This long valve needle runs up inside a hollow damper rod and throttles oil at the top. Heights are from the top of the cross pin it stands on, at mid setting; the pin moves it 0.5 mm up and down.

- 4.5 to 8.5 mm: guide with a 3.1 mm bore, pressed in from below after the needle.
- 8.5 to 10.7 mm: O-ring 2.8 × 1.5 mm in a 5.4 mm bore.
- Above that: rod bore, 4 mm.
- 153 mm: two side ports of 2 mm.
- 179 mm: lower edge of the jet's 2.5 mm hole. At assembly the jet is screwed down onto the needle, with the needle at the top of its travel, and held there with threadlocker; this takes up the errors in length.

It must shut the jet at the top of its travel and leave at least 2 mm² at the bottom. Oil runs between the jet and the side ports, either way. Pressure pushes the needle down with 7 N, and 42 N on a hit. If the pin is ever missing, the needle must not shoot out. 1,500 a year.

Stainless steel 303 turns cleanly and does not rust where the foot stands outside the seal.

The foot is 3 mm for 12 mm, to run in the guide and its O-ring. Above it the needle thickens to 3.5 mm, which cannot pass the 3.1 mm guide, so pressure cannot blow it out. This middle, 137 mm long, can stay at bar size; only the ends are turned down.

The top 31 mm is 3 mm again. It starts just below the side ports and leaves 5.5 mm² round it in the 4 mm bore, where the thicker body would leave 2.9 mm².

The tip tapers from 3 to 1 mm at 30 degrees a side. With an overall length of 179.8 mm, the cone is 2.5 mm wide exactly at the jet's edge when raised 0.5 mm, so it seats there. Lowered by the full 1 mm it opens about 3 mm².

The part in CadQuery (millimetres):

```python
"""Rebound needle."""

from math import radians, tan
import cadquery as cq

LEAD_IN = 0.3
FINE = 1
DIAL_Z = 40.5
BODY_Z = 178.5
PIN_D = 3
DIAL_TURN = 180  # each way
DIAL_LIFT = FINE * DIAL_TURN / 360
DIAL_FLOOR = 13
END_CAP_L = 4
SEAL_HEAD_L = 27
TOP_OUT_T = 4
TOP_OUT_SUNK = 2
SEAL_HEAD_Z = BODY_Z + END_CAP_L
STACK_Z = SEAL_HEAD_Z + SEAL_HEAD_L - TOP_OUT_SUNK + TOP_OUT_T
POST_L = 30
JET_L = 6
JET_BORE = 2.5
NEEDLE_D = 3
NEEDLE_TIP = 1
NEEDLE_TAPER = 30
NEEDLE_BODY, NEEDLE_FOOT, NEEDLE_NECK = 3.5, 12, 31  # the body can't pass the guide, so pressure can't blow the needle out
NEEDLE_SLOPE = 2 * tan(radians(NEEDLE_TAPER))
ROD_TOP = STACK_Z + POST_L
PIN_Z = DIAL_Z + DIAL_FLOOR + PIN_D / 2
NEEDLE_Z = PIN_Z + PIN_D / 2
NEEDLE_L = ROD_TOP - JET_L - DIAL_LIFT - NEEDLE_Z + (JET_BORE - NEEDLE_TIP) / NEEDLE_SLOPE

needle = (
    cq.Workplane("XZ")
    .polyline([
        (0, 0),
        (NEEDLE_D / 2, 0),
        (NEEDLE_D / 2, NEEDLE_FOOT),
        (NEEDLE_BODY / 2, NEEDLE_FOOT),
        (NEEDLE_BODY / 2, NEEDLE_L - NEEDLE_NECK),
        (NEEDLE_D / 2, NEEDLE_L - NEEDLE_NECK),
        (NEEDLE_D / 2, NEEDLE_L - (NEEDLE_D - NEEDLE_TIP) / NEEDLE_SLOPE),
        (NEEDLE_TIP / 2, NEEDLE_L),
        (0, NEEDLE_L),
    ])
    .close()
    .revolve(360, (0, 0), (0, 1))
    .faces("<Z")
    .chamfer(LEAD_IN)
)

result = needle
```
